Design the sliding plate that joins the two frames of a wall-climbing robot. Take the pivot axis as datum, y along the slide.

Four ball bushing blocks carry it, centred at x ±45, y −28 and +58, each with four M4 threads at 24 x 18 mm. Their tops and shims give one flat seat. On the plate's upper face sits a bearing housing with a 56 mm pilot and six M5 screws on 45 mm radius.

Two actuators pull on posts with 15 mm bases, each held by an M5 screw. One post hangs below the plate at (0, −138), its force 17 mm under the seat. The other stands on top at (−53, 276), its force 19.5 mm above the seat. Either can reach 650 N in work; a hard fall may bend the plate. One foot landing alone tips the housing with 140 N m. The upper actuator's collar sweeps 7 mm above the seat, so nothing but the housing and that post may rise there. It gets wet. We need two a year.

With 7 mm to the sweeping collar, a flat 6 mm plate is what fits, and it leaves 1 mm. I laser-cut it from 6061-T6, drill and tap it, break the cut edges by 0.3 mm on the mill, and anodise it.

The outline follows the forces. A body 124 mm wide covers the blocks, a triangle runs up to the far post, and a tail 18 mm wide reaches the near one. The tail is the weak place: 650 N acts 20 mm from its mid-plane, so it bends with 13 N m. That gives 120 MPa, and 6 more from the direct pull, under half of the alloy's yield.

Five windows lighten the triangle by about 44 g. The block screws are countersunk, so the housing's flange can lie over the nearest. That flange bridges the pivot hole, so the tipping moment bends the plate mainly between the flange's screws and the blocks.

The part in build123d (millimetres):

```python
"""Carriage."""

import math
from build123d import *

CLEAR = {3: 3.4, 4: 4.5, 5: 5.5, 6: 6.6}
SHAFT_X = 45
BLOCK_HOLES = (24, 18)
BLOCK_Y = (-28, 58)
CARRIAGE_T = 6
CARRIAGE_W, CARRIAGE_LOW, CARRIAGE_SHOULDER, TAIL_W = 124, -50, 92, 18
CARRIAGE_WINDOWS = [(-32, 96, 27, 20, 20), (-4, 96, 27, 30, 24), (-24, 134, 27, 30, 26), (-30, 176, 27, 24, 16), (-42, 216, 18, 16, 12)]  # left, low, height, width below and above
WINDOW_CORNER = 5
CARRIAGE_EDGE = 0.3  # every cut edge is broken, on both faces
STEP_PINS = ((0, 130), (0, -138))
STEER_TIP = (-53, 276)
PIVOT_PILOT_D = 56
PIVOT_SCREW_R = 45
PIVOT_HOLE_D = PIVOT_PILOT_D + 0.2


def polar(r, angle, across=0):
    c, s = math.cos(math.radians(angle)), math.sin(math.radians(angle))
    return (r * c - across * s, r * s + across * c)


def ring(r, count, first=0):
    return [polar(r, first + 360 * k / count) for k in range(count)]


def grid(x, y):
    return [(i * x / 2, j * y / 2) for i in (-1, 1) for j in (-1, 1)]


def corners(points):
    """Each corner as its points: one if sharp, two if chamfered (a third value above 0), three on an arc if rounded (below 0)."""
    out = []
    for before, here, after in zip([points[-1], *points], points, [*points[1:], points[0]]):
        p = Vector(here[:2])
        if len(here) == 2:
            out.append([p])
            continue
        a, b = (Vector(before[:2]) - p).normalized(), (Vector(after[:2]) - p).normalized()
        half, size = math.acos(a.dot(b)) / 2, abs(here[2])
        if here[2] > 0:
            out.append([p + a * size, p + b * size])
        else:
            leg = size / math.tan(half)
            out.append([p + a * leg, p + (a + b).normalized() * (size / math.sin(half) - size), p + b * leg])
    return out


def outline(points, plane=Plane.XY):
    """A face inside the corners."""
    parts, edges = corners(points), []
    for here, after in zip(parts, [*parts[1:], parts[0]]):
        if len(here) > 1:
            edges.append(Edge.make_line(*here) if len(here) == 2 else Edge.make_three_point_arc(*here))
        if (after[0] - here[-1]).length > 1e-6:
            edges.append(Edge.make_line(here[-1], after[0]))
    return plane * Face(Wire(edges))


BLOCKS_AT = [(s * SHAFT_X, y) for y in BLOCK_Y for s in (-1, 1)]
BLOCK_SCREWS = [(x + i, y + j) for x, y in BLOCKS_AT for i, j in grid(*BLOCK_HOLES)]
PIVOT_SCREWS = ring(PIVOT_SCREW_R, 6)
CARRIAGE_TAPPED = [*PIVOT_SCREWS, STEP_PINS[1], STEER_TIP]
SINK_D = {3: 6.9, 4: 9, 6: 13.5}  # for ISO 10642 heads


def carriage_outline():
    half, tail, end, tip = CARRIAGE_W / 2, TAIL_W / 2, STEP_PINS[1][1] - TAIL_W / 2, STEER_TIP[1] + 32
    return outline([(-half, CARRIAGE_LOW, -4), (-tail, CARRIAGE_LOW, -10), (-tail, end, -8), (tail, end, -8), (tail, CARRIAGE_LOW, -10), (half, CARRIAGE_LOW, -4),
                    (half, CARRIAGE_SHOULDER, -20), (-half, tip, -8.5)])


def carriage_windows():
    return [outline([(*p, -WINDOW_CORNER) for p in ((x, y), (x + below, y), (x + above, y + high), (x, y + high))]) for x, y, high, below, above in CARRIAGE_WINDOWS]


with BuildPart() as part:
    extrude(carriage_outline(), CARRIAGE_T, dir=(0, 0, 1))
    Hole(PIVOT_HOLE_D / 2)
    extrude(carriage_windows(), CARRIAGE_T, dir=(0, 0, 1), mode=Mode.SUBTRACT)
    chamfer(part.faces().filter_by(Plane.XY).edges(), CARRIAGE_EDGE)
    with Locations(*CARRIAGE_TAPPED):
        Hole(5 / 2)
    with Locations(*((x, y, CARRIAGE_T) for x, y in BLOCK_SCREWS)):
        CounterSinkHole(CLEAR[4] / 2, SINK_D[4] / 2, counter_sink_angle=90)

result = part.part
```
